One of two like plates that turn against each other on balls and press a tractor's brake linings apart. 40,000 a year; dry, 200 °C.

Datum: friction face z = 0, shaft axis; angles anticlockwise, seen from the ball side.
- Lining: 165 mm outside, 91 mm inside.
- Six 22.225 mm balls at radius 62, from 0°, centres z = 17. Each climbs 35°, clockwise through 4.5°.
- Stud at radius 105, 228.5°: 8.5 mm shank, shoulder seat z = 16.5, nut seat z = 3. It pulls 5,300 N towards 340°.
- Three springs at radius 43.5, from 90°: 18.5 mm coil; 2.3 mm hooks, 6.95 mm inside radius, across the radius, bearing at z = 3.25; 140 N each.
- Housing lugs, 12° wide, on a 170 mm circle at 90°, 211.5°, 328.5°. The plate pushes the second clockwise with 5,500 N after 0.5° of play, and turns 9.5° the other way.

Heat and rubbing linings call for pearlitic grey iron, cast in green sand. One flat parting at z = 7 runs through ear, stop lug and spring tabs. With 2° of draft, nothing needs a core.

The friction face is turned and ground first, and all milling is set from it. Ear and lug start at z = 3, so the facing tool clears them.

The pockets have an 11.2 mm radius, just over the ball's, and leave 5.9 mm of iron beneath. Each is a teardrop rising at 35°.

The ear is 13.5 mm thick, with a spot face for the nut. Its flank at 218° is the stop that meets the housing lug. A stop lug at 195° ends the gap, 10.5° from the housing lug, so it doesn't land within the 9.5° turn. Two pads and the gap's floor run on the lugs' 170 mm circle. They are milled to 169.5 mm, as the plate grows 0.34 mm from 20 to 200 °C and at 170 mm would bind in a cool housing.

The stops have 3 mm root radii, as the stud and the housing lug both pull the ear's root open. These radii foul a square-cornered lug, by 0.7 mm at rest, so the housing's designer is asked for 3.5 mm chamfers on both inner corners of the second lug, and of the third, which stands in the other plate's gap.

Each spring tab stands between two notches. A milled saddle sets the hook's height, and a lip keeps it on. The ear's root still needs a load test.

The part in build123d (millimetres):

```python
"""Plate."""

from math import acos, atan2, cos, degrees, radians, sin, tan
from build123d import *

FACE_D, RIM_D, BORE_D = 165, 169, 80
PLATE_T, PLATE_GAP = 16.5, 1
LEDGE_Z = 3  # rim, lug and ear begin this far behind the friction face
STEP_D, STEP_DEPTH = 91, 2
MOUTH_D = 86  # the bore flares to this at the step
EDGE_R, CORNER_R, BLEND_R = 1.5, 2, 20
CHAMFER, NOSE_R = 0.5, 0.4
DRAFT, STOCK, PARTING_Z = 2, 2, 7  # of the casting
EAR_ANGLE, EAR_CIRCLE_R, EAR_R, PIVOT_R = 228.5, 101, 17, 105
EAR_STOP_ANGLE, EAR_STOP_R = 218, 92
EAR_HOLE_D = 8.5
NUT_PAD_D, SPOT_FACE_D = 18, 22  # cast under the nut, and cut flush with the ear
LUG_STOP_ANGLE, LUG_END_ANGLE = 195, 160
LUG_R, LUG_BACK_R = 95, 50
STOP_ROOT_R = 3  # the cutter's corner at both stops; the housing's lugs need 3.5 mm chamfers to clear it
PILOT_D, PILOT_SPAN, PAD_R = 170, 30, 30  # runs on three lugs of the housing
PILOT_PLAY = 0.5  # on the diameter, which grows 0.34 mm from 20 to 200 °C
HOUSING_LUG_SPAN, ANCHOR_PLAY = 12, 0.5
BALL_D, BALL_COUNT = 22.225, 6  # 7/8 in bearing balls
BALL_CIRCLE_R, BALL_ANGLE = 62, 0
POCKET_R, RAMP_ANGLE, RAMP_L = 11.2, 35, 15
STROKE = 9  # degrees of one plate against the other: 0.8 mm of running clearance, and 1.5 mm of wear on each of four linings
SPRING_COUNT, SPRING_CIRCLE_R, SPRING_ANGLE = 3, 43.5, 90
WIRE_D, COIL_D, COILS = 2.3, 18.5, 5.5
COIL_PITCH = 2.36
KNEE_ANGLE = 45
HOOK_PULL = 0.6  # each saddle holds its hook this far beyond where it lies in the free spring
SEAT_W, NOTCH_D, SEAT_FLARE, SEAT_FLARE_R = 20, 5.5, 30, 15
TAB_ROOT_R, TAB_TIP_R = 46, 40
TAB_Z, LIP_H, RECESS_D = 8, 1.5, 26
SADDLE_R, SADDLE_ARC = 1.6, 100  # milled, as it sets the spring's pull
ROOT_R = 0.25


def polar(r, angle):
    return Vector(r * cos(radians(angle)), r * sin(radians(angle)))


CLOSED = 2 * PLATE_T + PLATE_GAP
MID_Z = CLOSED / 2
SLOPE = tan(radians(DRAFT))
EAR, PIVOT = polar(EAR_CIRCLE_R, EAR_ANGLE), polar(PIVOT_R, EAR_ANGLE)
PILOT_ANGLES = (90, 540 - EAR_STOP_ANGLE + ANCHOR_PLAY + (HOUSING_LUG_SPAN - STROKE) / 2)  # the second runs on the other plate's anchor lug
POCKET_Z = MID_Z + POCKET_R - BALL_D / 2
RAMP_SKEW = STROKE / 4  # a ramp is the chord of its ball's way
COIL_R = (COIL_D - WIRE_D) / 2
TURNS = COILS - 2 * KNEE_ANGLE / 360
HOOK_Z = MID_Z - TURNS * COIL_PITCH / 2  # centre of a hook, which is as round as the coil
SADDLE_Z, SADDLE_PATH_R = HOOK_Z - HOOK_PULL, COIL_R - WIRE_D / 2 + SADDLE_R
ON_BASE = (Align.CENTER, Align.CENTER, Align.MIN)


def corners(sketch, points):
    """The sketch's vertices nearest to the points."""
    return [sketch.vertices().sort_by_distance(point)[0] for point in points]


def drafted(plan, start, end, angle=DRAFT):
    """The plan at z = start, drawn to z = end; it narrows on the way, or widens at a negative angle."""
    base = Plane((0, 0, start), z_dir=(0, 0, end - start))
    with BuildPart() as prism:
        extrude(Pos(0, 0, start) * plan, abs(end - start), dir=base.z_dir)
        draft([face for face in prism.faces() if abs(face.normal_at().Z) < 0.5], base, angle)
    return prism.part


def plate_outline():
    """Rim, stop lug and ear as cast, with stock on the stops and pilots."""
    rim_r, pad_r, spare = RIM_D / 2, PILOT_D / 2 + STOCK, degrees(STOCK / LUG_R)
    lug_tip, lug_end = polar(LUG_R, LUG_STOP_ANGLE + spare), polar(rim_r, LUG_END_ANGLE)
    lug_root, ear_root = polar(pad_r, LUG_STOP_ANGLE + spare), polar(pad_r, EAR_STOP_ANGLE - spare)
    ear_stop = polar(EAR_STOP_R, EAR_STOP_ANGLE - spare)
    way = ear_stop - EAR
    back = degrees(atan2(way.Y, way.X) + acos(EAR_R / way.length))
    front = EAR_ANGLE + degrees(acos((rim_r - EAR_R) / EAR_CIRCLE_R))
    with BuildSketch() as outline:
        with BuildLine():
            RadiusArc(lug_end, lug_tip, -LUG_BACK_R)
            Line(lug_tip, lug_root)
            RadiusArc(lug_root, ear_root, -pad_r)
            Polyline(ear_root, ear_stop, EAR + polar(EAR_R, back))
            CenterArc(EAR, EAR_R, back, front - back)
            Line(EAR + polar(EAR_R, front), polar(rim_r, front))
            ThreePointArc(polar(rim_r, front), (rim_r, 0), lug_end)
        make_face()
        fillet(corners(outline, [lug_root, ear_root]), STOP_ROOT_R)
        fillet(corners(outline, [lug_tip, ear_stop]), CORNER_R)
        with Locations(*[polar(pad_r - PAD_R, angle) for angle in PILOT_ANGLES]):
            Circle(PAD_R)
        pad_ends = [polar(rim_r, angle + side * PILOT_SPAN / 2) for angle in PILOT_ANGLES for side in (-1, 1)]
        fillet(corners(outline, [lug_end, *pad_ends]), BLEND_R)
    return outline.sketch


def bore_outline():
    """The bore with its spring seats; each ends in two notches for the hook."""
    flare = SEAT_W / 2 + TAB_ROOT_R * tan(radians(SEAT_FLARE))
    with BuildSketch() as bore:
        Circle(BORE_D / 2)
        with PolarLocations(0, SPRING_COUNT, SPRING_ANGLE):
            Polygon((0, -flare), (TAB_ROOT_R, -SEAT_W / 2), (TAB_ROOT_R, SEAT_W / 2), (0, flare), align=None)
            with Locations((TAB_ROOT_R, (SEAT_W - NOTCH_D) / 2), (TAB_ROOT_R, (NOTCH_D - SEAT_W) / 2)):
                Circle(NOTCH_D / 2)
        fillet([v for v in bore.vertices() if abs(Vector(v).length - BORE_D / 2) < 0.01], SEAT_FLARE_R)
    return bore.sketch


def rim_cuts():
    """What the cutter takes off the rim: the gap between the stops, and the pads of the pilots."""
    spans = [(LUG_STOP_ANGLE, EAR_STOP_ANGLE)] + [(angle - PILOT_SPAN / 2, angle + PILOT_SPAN / 2) for angle in PILOT_ANGLES]
    run_r = (PILOT_D - PILOT_PLAY) / 2
    with BuildSketch() as cuts:
        for start, end in spans:
            Polygon((0, 0), polar(PIVOT_R, start), polar(PIVOT_R, end), align=None)
        Circle(run_r, mode=Mode.SUBTRACT)
        fillet(corners(cuts, [polar(run_r, angle) for angle in spans[0]]), STOP_ROOT_R)
    return cuts.sketch


def pockets(radius, z):
    """The teardrops that the balls sweep as they climb clockwise."""
    with BuildPart() as pocket:
        with BuildSketch():
            with Locations((RAMP_L / 2, 0)):
                SlotCenterToCenter(RAMP_L, 2 * radius)
            split(bisect_by=Plane.XZ)
        revolve(axis=Axis.X)
    ramp = Pos(0, 0, z) * Rot(Z=-90 - RAMP_SKEW) * Rot(Y=-RAMP_ANGLE) * Rot(X=90)
    return [place * ramp * pocket.part for place in PolarLocations(BALL_CIRCLE_R, BALL_COUNT, BALL_ANGLE)]


def recess():
    """Room for a spring's coil."""
    depth = PLATE_T + STOCK - TAB_Z
    with BuildPart() as room:
        Cone(RECESS_D / 2, RECESS_D / 2 + depth * SLOPE, depth, align=ON_BASE)
        fillet(room.edges().sort_by(Axis.Z)[0], CORNER_R)
    return room.part


def spring_tab():
    """A tab on the +x side, arched like the hook."""
    with BuildSketch() as plan, Locations((TAB_TIP_R, 0)):
        RectangleRounded(TAB_ROOT_R + NOTCH_D / 2 - TAB_TIP_R, SEAT_W - 2 * NOTCH_D, EDGE_R, align=(Align.MIN, Align.CENTER))
    with BuildPart() as tab:
        add(drafted(plan.sketch, PARTING_Z, TAB_Z))
        add(drafted(plan.sketch, PARTING_Z, STEP_DEPTH))
        with Locations(Plane((SPRING_CIRCLE_R, 0, SADDLE_Z), x_dir=(0, 0, 1), z_dir=(1, 0, 0))):
            Cylinder(COIL_R - WIRE_D / 2 + LIP_H, SEAT_W, mode=Mode.INTERSECT)
    return tab.part


def saddle():
    """The groove across that tab; the lip that it leaves keeps the hook on."""
    hook_axis = Axis((0, 0, SADDLE_Z), (1, 0, 0))
    with BuildPart() as groove:
        with BuildSketch(Plane.XZ), Locations((SPRING_CIRCLE_R, SADDLE_Z - SADDLE_PATH_R)):
            Circle(SADDLE_R)
        revolve(axis=hook_axis, revolution_arc=SADDLE_ARC)
    return groove.part.rotate(hook_axis, -SADDLE_ARC / 2)


def plate_casting():
    """The plate as it leaves the sand."""
    outline, bore, tab, rough_pockets = plate_outline(), bore_outline(), spring_tab(), pockets(POCKET_R - STOCK / 2, POCKET_Z + STOCK)
    room, top = recess(), PLATE_T + STOCK
    with BuildPart() as casting:
        # Body with ear and lug, set back round the friction land
        add(drafted(outline, PARTING_Z, top))
        add(drafted(outline, PARTING_Z, -STOCK))
        with BuildSketch(Plane.XZ) as ledge:
            Polygon((FACE_D / 2 - STOCK * SLOPE, -STOCK), (FACE_D, -STOCK), (FACE_D, LEDGE_Z), (FACE_D / 2 + LEDGE_Z * SLOPE, LEDGE_Z), align=None)
            fillet(corners(ledge, [(FACE_D / 2, LEDGE_Z)]), CORNER_R)
        revolve(mode=Mode.SUBTRACT)
        walls = [face for face in casting.faces() if LEDGE_Z + 0.5 < face.center().Z < PARTING_Z]
        fillet([face.edges().sort_by(Axis.Z)[0] for face in walls] + casting.edges().group_by(Axis.Z)[-1], EDGE_R)
        # Pad for the nut
        with Locations(PIVOT + (0, 0, LEDGE_Z - STOCK)):
            Cone(NUT_PAD_D / 2, NUT_PAD_D / 2 + CHAMFER, STOCK, align=ON_BASE)
        # Bore, narrowest at the parting
        add(drafted(bore, PARTING_Z, top, -DRAFT), mode=Mode.SUBTRACT)
        add(drafted(bore, PARTING_Z, -STOCK, -DRAFT), mode=Mode.SUBTRACT)
        with BuildSketch(Plane.XZ):
            Polygon((0, -STOCK), (STEP_D / 2 - STOCK, -STOCK), (MOUTH_D / 2, STEP_DEPTH), (BORE_D / 2, PARTING_Z), (0, PARTING_Z), align=None)
        revolve(mode=Mode.SUBTRACT)
        # Room for the coils, tabs and rough pockets
        with Locations((0, 0, TAB_Z)), PolarLocations(SPRING_CIRCLE_R, SPRING_COUNT, SPRING_ANGLE):
            add(room, mode=Mode.SUBTRACT)
        with PolarLocations(0, SPRING_COUNT, SPRING_ANGLE):
            add(tab)
        add(rough_pockets, mode=Mode.SUBTRACT)
    return casting.part


casting, cuts, ramps, groove = plate_casting(), rim_cuts(), pockets(POCKET_R, POCKET_Z), saddle()
with BuildPart() as plate:
    add(casting)
    # Turned: friction face and step
    split(bisect_by=Plane.XY, keep=Keep.TOP)
    with BuildSketch(Plane.XZ) as step:
        Polygon((0, 0), (STEP_D / 2 + CHAMFER, 0), (STEP_D / 2, CHAMFER), (STEP_D / 2, STEP_DEPTH), (0, STEP_DEPTH), align=None)
        fillet(corners(step, [(STEP_D / 2, STEP_DEPTH)]), NOSE_R)
        Polygon((FACE_D / 2 - CHAMFER, 0), (FACE_D / 2 + CHAMFER, 0), (FACE_D / 2 + CHAMFER, 2 * CHAMFER), align=None)
    revolve(mode=Mode.SUBTRACT)
    # Milled on the inner side: face, stops, pilots, ramps and the hole for the stud
    split(bisect_by=Plane.XY.offset(PLATE_T), keep=Keep.BOTTOM)
    extrude(cuts, PLATE_T, dir=(0, 0, 1), mode=Mode.SUBTRACT)
    add(ramps, mode=Mode.SUBTRACT)
    with Locations(PIVOT + (0, 0, PLATE_T)):
        CounterSinkHole(EAR_HOLE_D / 2, EAR_HOLE_D / 2 + ROOT_R, counter_sink_angle=90)
    # Milled on the friction side: pad of the nut and saddles
    with Locations(PIVOT):
        Cylinder(SPOT_FACE_D / 2, LEDGE_Z, align=ON_BASE, mode=Mode.SUBTRACT)
    with PolarLocations(0, SPRING_COUNT, SPRING_ANGLE):
        add(groove, mode=Mode.SUBTRACT)

result = plate.part
```
